Each of a tracked mower's two frame rails ends in an open tube, 30 mm wide and 60 high with 2.5 mm walls, and the front bumper has to bolt on there. We need the piece that closes the tube and takes the bolts. From the tube's centre, the two M10 bolts sit 2 mm outboard, one 11 mm above and one 27 mm below. They come from the front and reach 11 mm behind the piece's front face.

A 1,200 N shove on the bumper's tip presses one rail end with 1,400 N and pulls the other with 200 N. It's outdoors all year, and we make 800 a year.

The lower bolt lies in line with the tube's bottom wall, so it can't run through into the rail. The thread has to be in the plate itself. At 12 mm thick, S235 plate takes the bolts' 11 mm and leaves 1 mm behind them. Under 11 mm, the lower bolt would hit the wall.

The blank is 30 × 76 mm, as wide as the rail and flush with its top, and it hangs 16 mm below. That leaves 14 mm of steel between each hole and the nearest end. The corners have the rail's 5 mm radius.

The outline is laser-cut, and the holes are drilled and tapped right through before the plate is welded on. On the finished frame, the tube's bottom wall would stop the tap at 12 mm. Even a bottoming tap has up to 3 mm of lead, which would leave the lower bolt about 9 mm of full thread where it needs 11. The bottom seam is left out for 12 mm across the lower hole, or it would run into the thread; sealant closes that gap once the bolts are in. Welding can still distort the threads, so a tap is run in again afterwards. Its lead is ground off, so that it follows the thread already there and clears the lower hole, too, to the full 11 mm. An M10 bolt must then turn 11 mm deep by hand. With 200 N of pull shared by two M10 threads, strength decides nothing here.

CAD program (build123d, mm):

```python
"""Bumper plate. Closes the rail's front end; the origin lies between the bumper's bolts."""

import math
from build123d import *

CUT = Mode.SUBTRACT
Z = Vector(0, 0, 1)
TUBE_W = 30
TUBE_R = 5
FRAME_TOP = 345
RAIL_X = 430
BUMPER_Z = 307
BUMPER_BOLT_X, BUMPER_BOLT_GAP, BUMPER_PLATE_T = 432, 38, 12


def frame(at, z=Z, x=None):
    return Location(Plane(Vector(at), x_dir=x, z_dir=z))


def outline(points):
    """A closed outline; a third number rounds that corner."""
    corners, ends = [Vector(p[0], p[1]) for p in points], []
    for k, p in enumerate(corners):
        r = points[k][2] if len(points[k]) > 2 else 0
        a, b = (corners[k - 1] - p).normalized(), (corners[(k + 1) % len(corners)] - p).normalized()
        half = math.acos(max(-1, min(1, a.dot(b)))) / 2
        ends.append((p + a * r / math.tan(half), p + (a + b).normalized() * (r / math.sin(half) - r), p + b * r / math.tan(half)) if r else (p, None, p))
    edges = []
    for (start, middle, end), after in zip(ends, ends[1:] + ends[:1]):
        if middle is not None:
            edges.append(Edge.make_three_point_arc(start, middle, end))
        if (after[0] - end).length > 1e-6:
            edges.append(Edge.make_line(end, after[0]))
    face = Face(Wire(edges))
    return face if face.normal_at().Z > 0 else -face


def slab(face, t, plane=Plane.XY, mode=Mode.ADD):
    extrude(plane * face, amount=t, dir=plane.z_dir, mode=mode)


def block(xs, ys, zs, r=0, mode=Mode.ADD):
    """A block between two values on each axis, with its upright edges rounded."""
    slab(outline([(xs[0], ys[0], r), (xs[1], ys[0], r), (xs[1], ys[1], r), (xs[0], ys[1], r)]), zs[1] - zs[0], Plane.XY.offset(zs[0]), mode)


def boss(points, d, length, way=Z, mode=Mode.ADD):
    """A cylinder from each point."""
    with Locations(*[frame(p, way) for p in points]):
        Cylinder(d / 2, length, align=(Align.CENTER, Align.CENTER, Align.MIN), mode=mode)


def holes(points, d, depth, way=Z):
    boss(points, d, depth, way, CUT)


BUMPER_PLATE_HOLES = [(0, j * BUMPER_BOLT_GAP / 2, 0) for j in (1, -1)]

off, top = RAIL_X - BUMPER_BOLT_X, FRAME_TOP - BUMPER_Z
with BuildPart() as part:
    block((off - TUBE_W / 2, off + TUBE_W / 2), (-top, top), (0, BUMPER_PLATE_T), TUBE_R)
    holes(BUMPER_PLATE_HOLES, 10, BUMPER_PLATE_T)

result = part.part
```
